This is the plug on the end of a child-lock's cable. The user pushes it into the side of the lock, at any rotation, and pulls it out by hand. 200,000 a year; it is visible and much handled.

Distances run inwards from the housing's side, where the plug has to stop:

- 2.2 to 12.2 mm: a zinc barrel, bore 6.85 mm narrowing to 6.67, with a lead-in.
- 12.4 to 13.4 mm: a sprung latch plate that closes to 2.05 mm from the axis. The incoming end must push it aside.
- 13.6 to 14.8 mm: a zinc wall behind the latch, with a 6.63 mm hole in line with the bore.
- 18.5 mm: the far wall.

The hole in the housing's side is 7.5 mm. The cable is a 3 mm steel rope in a 4 mm jacket, which can be stripped.

It must hold 200 N along the cable, and 200 N sideways at its outer end.

Round all over and gripped on a rope: that makes it a turned part in soft low-carbon steel, nickel-plated and then swaged. Hard steel would crack in the dies.

The nose is 6.5 mm across, with a cone down to 3.2 mm that starts inside the latch and pushes it aside. The groove is 1.8 mm wide and runs all round, so rotation doesn't matter. Its flanks are square, so a pull can't push the latch open. The core there is a solid 4 mm: 200 / 12.6 = 16 MPa.

The rope is swaged inside the nose over 9.3 mm, which keeps the exposed part to 17.5 mm. That part has an 11 mm shoulder to stop on the housing, a 6 mm neck and a ringed collar to pull by. The jacket ends 2 mm inside the collar.

A sideways 200 N bends the nose at the barrel's mouth with about 160 MPa. It also presses the nose's end against the hole behind the latch with 200 × 20.35 / 11.75 = 346 N, which bends the 4 mm core with 346 × 2.4 / 6.28 = 132 MPa. A 0.6 mm radius eases the nose's root. The grip on the rope needs a pull test.

The model, in CadQuery:

```python
"""Pin. Round dies close the hollow shank, from the shoulder to the rope's end, on the bare rope and bring it to size and length.

z = 0 is the shoulder's face, which stops on the housing's side. The nose points to -z, so distances inwards are negative here."""

import cadquery as cq

PLAY = 0.1
PIN_D = 11
NECK_D = 6
SHOULDER_L = 6.7
NECK_L = 2.8
COLLAR_L = 8
COLLAR_CONE, RING_GROOVE_AT, RING_GROOVE_R, RING_GROOVE_DEPTH, PIN_EDGE = 1, 14, 1, 0.3, 0.5
NOSE_D, NOSE_L, TIP_D, CONE_L, ROOT_R = 6.5, 18.2, 3.2, 3.6, 0.6
CATCH_D, CATCH_AT, CATCH_W, CATCH_EDGE = 4, 12.2, 1.8, 0.2
ROPE_BORE, SWAGE_L, JACKET_IN, DRILL_POINT = 3.4, 10.5, 2, 1  # the rope ends short of the catch groove, which stays solid
UNSWAGED_D, SWAGE_GROWTH = 7.2, 1.2  # the shank as turned, and how much it lengthens in the dies
CABLE_D = 4
ROPE_D = 3
PIN_L = SHOULDER_L + NECK_L + COLLAR_L


def pin_profile(shank, short):
    """Radius and z, from the nose's tip to the collar's end. The catch groove's flanks are square, with broken edges."""
    r, nose, flank, collar = PIN_D / 2, NOSE_D / 2, -CATCH_AT - CATCH_W, SHOULDER_L + NECK_L
    front = [(0, -NOSE_L), (TIP_D / 2, -NOSE_L), (nose, CONE_L - NOSE_L), (nose, flank - CATCH_EDGE), (nose - CATCH_EDGE, flank), (CATCH_D / 2, flank),
             (CATCH_D / 2, -CATCH_AT), (nose - CATCH_EDGE, -CATCH_AT), (nose, CATCH_EDGE - CATCH_AT), (nose, -SWAGE_L - PIN_EDGE), (shank, -SWAGE_L)]
    return [*[(x, z + short) for x, z in front], (shank, 0), (r - CATCH_EDGE, 0), (r, CATCH_EDGE),
            (r, SHOULDER_L - PIN_EDGE), (r - PIN_EDGE, SHOULDER_L), (NECK_D / 2, SHOULDER_L), (NECK_D / 2, collar),
            (r - COLLAR_CONE, collar), (r, collar + COLLAR_CONE), (r, PIN_L - COLLAR_CONE), (r - COLLAR_CONE, PIN_L)]


swaged = True

seat, bore = CABLE_D / 2 + PLAY, ROPE_BORE / 2
shank, short = (NOSE_D / 2, 0) if swaged else (UNSWAGED_D / 2, SWAGE_GROWTH)
grip = [(bore, 0), (ROPE_D / 2, 0), (ROPE_D / 2, -SWAGE_L)] if swaged else [(bore, short - SWAGE_L)]
hole = [(seat, PIN_L), (seat, PIN_L - JACKET_IN), (bore, PIN_L - JACKET_IN - (seat - bore) * DRILL_POINT / bore), *grip, (0, short - SWAGE_L - DRILL_POINT)]
outline = [*pin_profile(shank, short), *hole]
profile = (
    cq.Sketch()
    .polygon([*outline, outline[0]])
    .vertices(cq.selectors.NearestToPointSelector((shank, 0, 0)))
    .fillet(ROOT_R)
    .reset()
    .push([(PIN_D / 2 + RING_GROOVE_R - RING_GROOVE_DEPTH, RING_GROOVE_AT)])
    .circle(RING_GROOVE_R, mode="s")
    .reset()
)
pin = cq.Workplane("XZ").placeSketch(profile).revolve(360, (0, 0, 0), (0, 1, 0))

result = pin
```
